This core carries the coils that sense where a floating pump shaft is, across two axes at right angles. The shaft's laminated sleeve is 38 mm across and spins at 32,500 rpm; keep 0.3 mm between it and the poles. The core is bonded into a column bore 88 mm across, between rings that touch it only outside radius 40.

A 2 mm rod runs through the whole stack at radius 42, at 180°, and lines this core up with the magnets, whose eight poles start at 0°. Use the same pole angles, so both work on the same axes. The next magnet is 12 mm away, and its coils stick out 5.15 mm towards you. Coils arrive wound and must go on from the bore. Excitation is high-frequency at 20 mA. 800 a year.

High-frequency flux would drive eddy currents in solid iron, so the core is a stack of thin M270-35A laminations, laser-cut and bonded, 4 mm high. Its bore is ground to 38.6 mm after bonding, since any error there reads as shaft movement.

Eight teeth at 45° match the magnets. They are 9 mm wide and straight, without pole shoes, because wound coils have to slide over their tips. The slots reach radius 38, which leaves a 6 mm ring to close the flux and a broad face for the clamping rings.

The outside is 87.92 mm, so 0.04 mm of glue fits all round. The rod's hole is 2.1 mm and lies behind the tooth at 180°, where the ring is backed by the tooth's root.

The model, in OpenSCAD:

```openscad
// Sensor core.

$fn = 192;

CORE_R = 44;
HOLDER_R = 40;
KEY_HOLE = 2.1;
KEY_R = 42;
SLEEVE_R = 19;
RADIAL_GAP = 0.3;
GLUE = 0.04;
POLE_R = SLEEVE_R + RADIAL_GAP;

h = 4;
bore = POLE_R;
teeth = 8;
tooth = 9;
slot = 38;

eps = 0.01;

module key_hole() {
    translate([-KEY_R, 0, -eps])
        cylinder(d = KEY_HOLE, h = h + 2 * eps);
}

module profile() {
    difference() {
        union() {
            difference() {
                circle(CORE_R - GLUE);
                circle(slot);
            }
            for (i = [0 : teeth - 1])
                rotate(i * 360 / teeth)
                    translate([0, -tooth / 2])
                        square([HOLDER_R, tooth]);
        }
        circle(bore);
    }
}

difference() {
    linear_extrude(h) profile();
    key_hole();
}
```
